- Raised ledge along the rear of a wet worktop. It carries two loose iron grilles of about 3 kg each and keeps spills out of the wiring space below.
- Datum: worktop surface z = 0; the unit's rear limit y = 0, negative to the front; x from the middle.
- Worktop: 1.5 mm sheet that ends at y = -64.
- Side panels: inner faces at x = ±398.5, top edges at z = 27, level with the ledge.
- Grille pegs, 6 mm, stand on the ledge at x = ±80 and ±320, y = -57.5 and -6.5.
- Four lugs, angles of 1.5 mm sheet, 12 mm wide and 16 mm high, are spot welded on the ledge afterwards, with their upright faces at x = ±15.5 and ±384.5 and their middles at y = -44.75. They reach up into the grilles' front slots and keep the grilles from sliding off.
- Back panel: outer face at y = -4.5, top edge at z = 22, removable. Warm air from the wiring space has to escape here.
- 600 a year.

Spills fall through the grilles, so the ledge is closed: no slots, one sheet of 1.5 mm 304 with two folds, 797 mm long to meet both side panels.

The front wall is 35 mm high. Of this, 27 mm make the step, and 8 mm go below the worktop's surface, so that the worktop's edge butts against a full face for welding.

The rear wall is a 16 mm lip. It hangs 11 mm over the back panel's top edge and stands 3 mm clear of it. Warm air leaves downward through that gap, while water that runs off the ledge drips past outside.

The grille pegs stand 6.5 mm from the outer faces. Their load therefore goes into the two folded walls and not into the middle of the flat top.

The part in CadQuery (millimetres):

```python
"""Upstand. z = 0 is the ledge's top, 27 above the worktop; y = 0 is its middle, 32 in front of the unit's rear limit."""

import cadquery as cq

WIDTH = 800
DEPTH = 900
TOP_T = 1.5
INNER_W = WIDTH - 2 * TOP_T
UPSTAND_Y, UPSTAND_H = 836, 27

# Closed under the grilles, since there is no flue: spills stay out of the wiring
half = (DEPTH - UPSTAND_Y) / 2

# Sheet bent at an inner radius of TOP_T
result = (
    cq.Workplane("YZ")
    .moveTo(half, -16)
    .lineTo(half, -2 * TOP_T)
    .tangentArcPoint((half - 2 * TOP_T, 0), relative=False)
    .lineTo(-half + 2 * TOP_T, 0)
    .tangentArcPoint((-half, -2 * TOP_T), relative=False)
    .lineTo(-half, -UPSTAND_H - 8)
    .lineTo(-half + TOP_T, -UPSTAND_H - 8)
    .lineTo(-half + TOP_T, -2 * TOP_T)
    .tangentArcPoint((-half + 2 * TOP_T, -TOP_T), relative=False)
    .lineTo(half - 2 * TOP_T, -TOP_T)
    .tangentArcPoint((half - TOP_T, -2 * TOP_T), relative=False)
    .lineTo(half - TOP_T, -16)
    .close()
    .extrude(INNER_W / 2, both=True)
)
```
